A robot arm stands on a post beside a hospital bed, and this shell hides the bed's side of that post. Heights are from the steel plate below, distances from the arm's upright axis. Inside are the 90 mm square post and a disc 152 mm across at 264 to 278 mm height. Four M8 screw heads stand on the disc, one straight in front and one to each side among them; they reach 72.5 mm out and 286 mm up. A neck 116 mm across rises through the top; screw heads round it begin at 295.3 mm and must stay reachable. The bed's rim passes 85 mm in front, from 70 mm up. The plate is 200 mm wide, with M4 threads 92 mm to each side and 25 mm in front. A rear shell meets this one in the plane through the axis, with a tongue lying 3.3 mm inside the outer face. It must come off with the arm standing; 80 a year.

The shell has to pass between a disc of 76 mm radius and a rim at 85 mm. I make it a half round of 85 mm at the foot, leaning in by 1°, with a 3 mm wall. It clears the rim and the disc by about 1 mm each. The M8 heads on the disc set the top edge's round: at 22 mm outside and 19 mm inside it would pass them by only 0.2 mm, less than sintering strays, and the shell might sit on them. So it is 20 mm outside and 17 mm inside, which leaves the heads 1 mm. I ask the rear shell's designer for the same round, since the heads at the sides lie half under that shell and the two edges must meet flush.

It ends at 295 mm, just under the screw heads, with a rounded top edge. A half circle 118 mm across leaves 1 mm round the neck. Because the shell stops at the axis, it need not go over the arm. The rim blocks a straight pull, so with the rear shell and the bed's side rail off, its top is tipped toward the bed and it is lifted out.

A 3 mm foot on each side takes one screw, outside the wall where a key reaches it. The wall leaves 0.3 mm for the rear shell's tongue. At 80 a year no mould pays, so it is sintered in PA12, then filled, sanded and painted for wiping.

The model, in FreeCAD:

```python
"""Shroud front."""

import math
import FreeCAD as App
import Part
from FreeCAD import Vector

CLEAR = {2.5: 2.9, 3: 3.4, 4: 4.5, 5: 5.5, 6: 6.6, 8: 9, 10: 11}
FACING = 1  # milled off a welded plate, to make it flat again
TUBE_H = 60
FRAME_TOP = 768
FRAME_LOW = FRAME_TOP - TUBE_H
ARM_Z = 984
ARM_PAD_T = 20 - FACING
SHROUD_R, SHROUD_BACK, SHROUD_T, SHROUD_EDGE_R, SHROUD_DRAFT = 85, 143, 3, 20, 1  # at its foot
LARGE_R = 60
LARGE_NECK_R = LARGE_R - 2


def drill(shape, places, d, depth):
    """Holes from each place down its z."""
    holes = [Part.makeCylinder(d / 2, depth + 0.2, p - Vector(0, 0, depth)) for p in places]
    return shape.cut(holes)


ARM_PLATE_TOP = FRAME_LOW - ARM_PAD_T + FACING
SHROUD_SCREWS = [(s * (SHROUD_R + 7), y) for s in (-1, 1) for y in (-25, 20, 80)]
SHROUD_H = ARM_Z + 1 - ARM_PLATE_TOP


def shroud_outline(inset, z):
    """The shroud's rounded outline at height z, drawn in by inset."""
    r, back = SHROUD_R - inset, SHROUD_BACK - inset
    front_r, back_r = r - 0.5, 48 - inset
    draw_in = z * math.tan(math.radians(SHROUD_DRAFT))
    # the corners keep their centres as the walls lean in
    fx, fy = r - front_r, front_r - r
    bx, by = r - back_r, back - back_r
    r, back = r - draw_in, back - draw_in
    front_r, back_r = front_r - draw_in, back_r - draw_in
    up = Vector(0, 0, 1)
    return Part.Wire([
        Part.makeLine(Vector(-fx, -r, z), Vector(fx, -r, z)),
        Part.makeCircle(front_r, Vector(fx, fy, z), up, 270, 360),
        Part.makeLine(Vector(r, fy, z), Vector(r, by, z)),
        Part.makeCircle(back_r, Vector(bx, by, z), up, 0, 90),
        Part.makeLine(Vector(bx, back, z), Vector(-bx, back, z)),
        Part.makeCircle(back_r, Vector(-bx, by, z), up, 90, 180),
        Part.makeLine(Vector(-r, by, z), Vector(-r, fy, z)),
        Part.makeCircle(front_r, Vector(-fx, fy, z), up, 180, 270),
    ])


def shroud_body(inset):
    h = SHROUD_H - inset
    body = Part.makeLoft([shroud_outline(inset, 0), shroud_outline(inset, h)], True, True)
    top = [e for e in body.Edges if abs(e.CenterOfMass.z - h) < 0.01]
    return body.makeFillet(SHROUD_EDGE_R - inset, top)


length, width = 2 * SHROUD_R + 28, 124
feet = Part.makeBox(length, width, SHROUD_T, Vector(-length / 2, 28 - width / 2, 0))
feet = feet.makeFillet(5, [e for e in feet.Edges if abs(e.CenterOfMass.z - SHROUD_T / 2) < 0.01])

piece = shroud_body(0).fuse(feet).removeSplitter()
piece = piece.cut(shroud_body(SHROUD_T))
piece = drill(piece, [Vector(x, y, SHROUD_T) for x, y in SHROUD_SCREWS], CLEAR[4], SHROUD_T)
piece = drill(piece, [Vector(0, 0, SHROUD_H)], 2 * LARGE_NECK_R + 2, SHROUD_T + 3)

# the front half
front = Part.makeBox(300, 150, SHROUD_H + 20, Vector(-150, -150, -10))
result = piece.common(front).removeSplitter()
Part.show(result)
```
